- Front face of a drone's tilting camera; it holds the camera module square to the horizon. One per drone, 100,000 a year.
- Datum: tilt axis as x, looking toward -y, z up. Lens axis at x = 4.8, z = -1.4.
- Behind it is a two-part housing that ends at y = -9: a shield 18 mm wide and 16.4 mm high round the lens axis, with a 1.1 mm wall.
- Beside the housing, toward -x, sits the tilt wheel, which turns with the camera; its hub is 8.6 mm across, on the tilt axis. The fixed cheek that carries it has its face at x = -14.
- The module has an 8.5 mm square block, 3.2 mm deep, behind a round lens barrel 7 mm across that stands 2 mm proud of it. The lens sees 110 degrees. The module is put in from behind and glued.
- The drone stands with the tilt axis 21.7 mm above the floor; at least 6 mm must stay free at any tilt down to 90 degrees.
- It is the most visible detail of the nose and should look like metal. Dry weather, knocks.

To look like metal at little weight, the bezel is ABS, drawn along the line of sight and sprayed silver.

The module would turn in a round pocket and tilt the horizon. So the lens barrel only centres itself in a 7.2 mm pocket, and two jaws, 8.54 mm apart, take the square block. Their tips are chamfered to guide it in from behind.

The opening is 4.2 mm at the lens and flares at 50 degrees to the front to keep the rim out of the wide view. A raised ring surrounds it in a sunken field.

The face lies at y = -11.3, only 2.3 mm in front of the housing. Its lower corner then swings 14.6 mm from the tilt axis and leaves 7.1 mm to the floor. A spigot, 1 mm long with 0.1 mm of play, locates the bezel in the housing for gluing, and a 0.4 mm chamfer breaks the front edge. A small round eye, 7.2 mm across, sits beside the shield. It ends 1.3 mm in front of the tilt wheel's hub and stays 2 mm from the cheek.

The part in build123d (millimetres):

```python
"""Camera bezel."""

import functools
import math
from build123d import *

DRAFT = 1.0
RIB_DRAFT = 0.6
LENS_X, LENS_Z, CAMERA_WIDE, CAMERA_HIGH = 4.8, -1.4, 18, 16.4  # from the tilt axis
CAMERA_ROUND, CAMERA_BOW = (3.2, 6.5), 0.9  # a shield: upper and lower corners, and the arch of top and bottom
FACE_Y, BEZEL_BACK, CASE_WALL = -11.3, -9, 1.1
LENS_HOLE, LENS_FLARE, LENS_RING = 4.2, 6, 11
SPOT, SPOT_D, SPOT_BACK = (-8.4, 0.3), 7.2, -5.6  # the small round eye beside the lens
FLOW_BLOCK = 8.5
SUB = Mode.SUBTRACT


def tan(degrees):
    return math.tan(math.radians(degrees))


def inset(points, by):
    """An anticlockwise outline moved inward."""
    out = []
    for before, here, after in zip(points[-1:] + points[:-1], points, points[1:] + points[:1]):
        a, b = (Vector(here) - Vector(before)).normalized(), (Vector(after) - Vector(here)).normalized()
        reach = by / (1 + a.dot(b))
        out.append((here[0] - (a.Y + b.Y) * reach, here[1] + (a.X + b.X) * reach))
    return out


def ring(points, z, curve=(0, 0)):
    """A closed outline at height z; the points of the range curve lie on one spline."""
    spots = [Vector(x, y, z(y) if callable(z) else z) for x, y in points]
    first, last = curve
    rest = spots[last:] + spots[:first + 1]
    edges = [Edge.make_spline(spots[first:last + 1])] if last else []
    return Wire(edges + [Edge.make_line(a, b) for a, b in zip(rest, rest[1:])])


def peg(x, y, z0, z1, d, draft=RIB_DRAFT):
    """A round boss or hole, d across at z0, that narrows toward z1."""
    high, foot = abs(z1 - z0), Plane((x, y, z0), z_dir=(0, 0, z1 - z0))
    return Solid.make_cone(d / 2, d / 2 - high * tan(draft), high, foot) if draft else Solid.make_cylinder(d / 2, high, foot)


def rib(corners, z0, z1, draft=RIB_DRAFT):
    """A rib or pocket with that outline at z0, which narrows toward z1."""
    return Solid.make_loft([ring(corners, z0), ring(inset(corners, abs(z1 - z0) * tan(draft)), z1)], ruled=True)


def bar(x0, x1, y0, y1, z0, z1, draft=RIB_DRAFT):
    (x0, x1), (y0, y1) = sorted((x0, x1)), sorted((y0, y1))
    return rib([(x0, y0), (x1, y0), (x1, y1), (x0, y1)], z0, z1, draft)


def pair(*solids):
    """Features of the left side, with their mirror images."""
    return [*solids, *(s.mirror(Plane.YZ) for s in solids)]


CASE_SIDE = LENS_X - CAMERA_WIDE / 2


def camera_outline(by):
    """The camera seen from the front, on Plane.XZ."""
    w, h = CAMERA_WIDE / 2 - by, CAMERA_HIGH / 2 - by
    arch = (CAMERA_WIDE / 2) ** 2 / (2 * CAMERA_BOW) - by
    side = h - arch + math.sqrt(arch ** 2 - w ** 2)
    with BuildSketch(Plane.XZ) as outline:
        with BuildLine():
            for s in (1, -1):
                ThreePointArc((-w, s * side), (0, s * h), (w, s * side))
                Line((s * w, -side), (s * w, side))
        make_face()
        fillet([v for v in outline.vertices() if v.Y > 0], CAMERA_ROUND[0] - by)
        fillet([v for v in outline.vertices() if v.Y < 0], CAMERA_ROUND[1] - by)
    return outline.sketch.face().translate((LENS_X, 0, LENS_Z))


def barrel(x, z, y0, y1, d, draft=0):
    """A round feature along the line of sight."""
    return peg(0, 0, y0, y1, d, draft).moved(Location((x, 0, z), (-90, 0, 0)))


@functools.cache
def make_camera_bezel():
    front, back = Pos(0, FACE_Y, 0), Pos(0, BEZEL_BACK, 0)
    with BuildPart() as bezel:
        extrude(back * camera_outline(0), amount=BEZEL_BACK - FACE_Y, dir=(0, -1, 0))
        chamfer(bezel.faces().sort_by(Axis.Y)[0].edges(), 0.4)
        extrude(back * camera_outline(CASE_WALL + 0.1), amount=1, dir=(0, 1, 0))  # spigot in the case
        extrude(Pos(0, 1, 0) * back * camera_outline(CASE_WALL + 1.05), amount=1.7, dir=(0, -1, 0), mode=SUB)
        extrude(front * camera_outline(1.4), amount=0.5, dir=(0, 1, 0), mode=SUB)  # sunken field inside the rim
        add([barrel(LENS_X, LENS_Z, FACE_Y + 0.6, FACE_Y - 0.1, LENS_RING + 0.4, 20), barrel(LENS_X, LENS_Z, BEZEL_BACK - 0.8, BEZEL_BACK + 1.2, 9.2),
             barrel(*SPOT, BEZEL_BACK, FACE_Y + 0.2, SPOT_D, 3), barrel(*SPOT, BEZEL_BACK, SPOT_BACK, SPOT_D, DRAFT),
             bar(SPOT[0] + 2.4, CASE_SIDE + 0.9, FACE_Y + 0.5, BEZEL_BACK, SPOT[1] - 2.3, SPOT[1] + 2.1, 0)])
        near, far = FLOW_BLOCK / 2 + 0.02, BEZEL_BACK + 3.1  # two jaws take the module's square block and keep the horizon level
        jaw = [(near, BEZEL_BACK - 0.8), (near + 1.1, BEZEL_BACK - 0.8), (near + 1, far), (near + 0.35, far), (near, far - 0.5)]
        add([s.moved(Pos(LENS_X, 0, 0)) for s in pair(rib(jaw, LENS_Z - 3, LENS_Z + 3, 0))])
        add([barrel(LENS_X, LENS_Z, FACE_Y - 0.2, FACE_Y + 0.45, LENS_RING - 1.8, 30), barrel(LENS_X, LENS_Z, FACE_Y, BEZEL_BACK, LENS_HOLE),
             barrel(LENS_X, LENS_Z, FACE_Y + 0.3, FACE_Y + 1.3, LENS_FLARE + 0.3, 50),  # clears the lens's 110 degrees
             barrel(LENS_X, LENS_Z, BEZEL_BACK + 1.3, BEZEL_BACK - 0.7, 7.2), barrel(*SPOT, FACE_Y + 0.1, FACE_Y + 0.6, 4, 45), barrel(*SPOT, SPOT_BACK, FACE_Y + 1.6, SPOT_D - 2.2, DRAFT)], mode=SUB)
    return bezel.part


result = make_camera_bezel()
```
